- Job: the floor of a truck's standing bay. It also carries the rear castor.
- Datum: the bay's rear left corner, x to the right, y forward.
- Bay: 550 mm in x, 430 in y, with steel walls on all sides that it can be joined to. The rear right corner has an inside radius of 160.
- Castor below: centre at (315, 220). Its plate is 200 by 160 and 14 thick, with holes for M12 at ±80 and ±60. It pushes up with as much as 18 kN.
- Counterweight below: 65 kg, with M12 threads at (177, 80), (177, 330) and (480, 220).
- Foot pedal on top: M6 screws at (130 ± 62, 250). Its cable gland, 16 across, goes down in the middle.
- A mat covers the top, so nothing but the pedal may stand proud.
- 120 a year.

The castor decides the thickness. With 18 kN in the middle of a 430 mm span, spread over its 160 mm plate, the bending is about 1.6 kN m. If only 350 mm of the width works, less two screw holes, 20 mm plate sees some 70 MPa. S355 carries that with room for shocks.

The same 20 mm lets the castor's M12 screws thread straight into the floor. With a 30 mm screw and a 14 mm castor plate, 16 mm engage and no tip reaches the mat.

The counterweight hangs on screws put in from above. Their holes are countersunk, so the heads lie flush. The pedal gets two M6 threads and a 20 mm hole for its gland.

The plate is laser-cut to the bay's outline, including the 160 mm corner, and welded to the walls round it. Threads are cut in a drill jig before welding.

The model, in build123d:

```python
"""Bay floor. The bay's rear left corner, the brief's datum, lies at (-25, 20) here; the underside is z = 0."""

from build123d import *

HALF = 545
CORNER = 180
HEAVY = 20
BAY_DEPTH = 450
BAY_LEFT = -25
PEDAL_AT, PEDAL_HOLES = (105, 270), [(-62, 0), (62, 0)]
WEIGHT_SCREWS = [(152, 100), (152, 350), (455, 240)]
CASTOR_AT = (290, 240)
CASTOR_HOLES = [(x, y) for x in (-80, 80) for y in (-60, 60)]
CLEAR = {3: 3.4, 4: 4.5, 5: 5.5, 6: 6.6, 8: 9, 10: 11, 12: 13.5, 14: 15.5, 16: 17.5}
DOWN = (0, 0, -1)
CUT = Mode.SUBTRACT


def shifted(points, by):
    return [(x + by[0], y + by[1]) for x, y in points]


def rounded(corners):
    """A face from corners (x, y) or (x, y, radius)."""
    face = Face(Wire.make_polygon([c[:2] for c in corners]))
    for x, y, r in (c for c in corners if len(c) > 2):
        face = face.fillet_2d(r, [face.vertices().sort_by_distance((x, y, 0))[0]])
    return face


def holes(points, d):
    with Locations(*points):
        Circle(d / 2, mode=CUT)


def spun(profile):
    """A solid of revolution about Z from its (radius, z) corners."""
    return Solid.revolve(Plane.XZ * rounded(profile), 360, Axis.Z)


def countersink(d, start, way):
    """The seat of an ISO 10642 head."""
    add(Plane(start, z_dir=way) * spun([(0, 0), (1.12 * d, 0), (0, 1.12 * d)]), mode=CUT)


def floor_corners(gap=0):
    return [(BAY_LEFT + gap, HEAVY + gap), (HALF - HEAVY - gap, HEAVY + gap, CORNER - HEAVY - gap), (HALF - HEAVY - gap, BAY_DEPTH - gap), (BAY_LEFT + gap, BAY_DEPTH - gap)]


with BuildPart() as p:
    with BuildSketch():
        add(rounded(floor_corners()))
        holes(shifted(CASTOR_HOLES, CASTOR_AT), 12)
        holes(shifted(PEDAL_HOLES, PEDAL_AT), 6)
        holes([PEDAL_AT], 20)
        holes(WEIGHT_SCREWS, CLEAR[12])
    extrude(amount=HEAVY)
    for spot in WEIGHT_SCREWS:
        countersink(12, (*spot, HEAVY), DOWN)

result = p.part
```
